- A small weight for the last correction of a spinning satellite's balance, added from outside and stacked as the balancing machine asks.
- Main seats: M4 threads under the corners of an eight-sided deck, 348 mm from the spin axis. The deck's edges pass 15.7 mm from each thread's centre, and nothing may stand out past them.
- The same weight also goes on M4 seats in the roof and on the stage's shelf.
- One M4 × 12 screw holds a stack of two.
- Correction wanted in steps no coarser than 7 g m at the deck seats.
- A magnetometer flies on the satellite, so the weight must not be magnetic.
- Usual need: two a year.

The deck's edge sets the diameter: a 30 mm disc on the seat stays 0.7 mm inside it. Brass is dense and non-magnetic, so a thin disc is enough.

At 3 mm thick the disc has about 2,070 mm³ and weighs 17.7 g. At 348 mm radius that corrects 6.2 g m, inside the step that is asked. Two discs make 6 mm and leave 6 mm of the screw for the thread.

The 4.5 mm hole fits over any of the M4 seats. Discs are cut by laser from sheet, so spares of the same thickness come from the same blank, and tumbling takes off the burr that would keep a stack from lying flat.

CAD program (build123d, mm):

```python
"""Trim weight."""

from functools import cache
from typing import NamedTuple
from build123d import *

TRIM_WEIGHT_D = 30
TRIM_WEIGHT_H = 3
UP = (0, 0, 1)
FROM_BASE = (Align.CENTER, Align.CENTER, Align.MIN)


class Bore(NamedTuple):
    """A hole from its mouth inward. kind: drill, ream, tap, flat (flat-bottomed) or spot (a 90 degree dimple)."""
    at: tuple
    along: tuple
    d: float
    depth: float
    kind: str = "drill"
    blind: bool = False
    pitch: float = 0
    lead: float = 0  # chamfer at the mouth

    @property
    def core_depth(self):
        return self.depth + (3 * self.pitch if self.blind else 0)


def cut_holes(bores):
    """Cuts the holes in the part that is being built."""
    cutters = []
    for bore in bores:
        r, core = bore.d / 2, (bore.d - bore.pitch) / 2
        if bore.kind == "spot":
            profile = [(0, 0), (r, 0), (0, r)]
        else:
            mouth = [(r + bore.lead, -0.3), (r + bore.lead, 0), (r, bore.lead)] if bore.lead else [(r, -0.3)]
            end = bore.depth + (0 if bore.blind else 0.3)
            below = [(core, end), (core, bore.core_depth), (0, bore.core_depth)] if bore.blind and bore.pitch else [(0, end)]
            profile = [(0, -0.3), *mouth, (r, end), *below]
        cutters.append(Plane(bore.at, z_dir=bore.along).location * round_cutter(tuple(profile)))
    add(cutters, mode=Mode.SUBTRACT)


@cache
def round_cutter(profile):
    return Solid.revolve(Face(Wire.make_polygon([(r, 0, z) for r, z in profile])), 360, Axis.Z)


@cache
def make_trim_weight():
    with BuildPart() as weight:
        Cylinder(TRIM_WEIGHT_D / 2, TRIM_WEIGHT_H, align=FROM_BASE)
        cut_holes([Bore((0, 0, 0), UP, 4.5, TRIM_WEIGHT_H)])
    return weight.part


result = make_trim_weight()
```
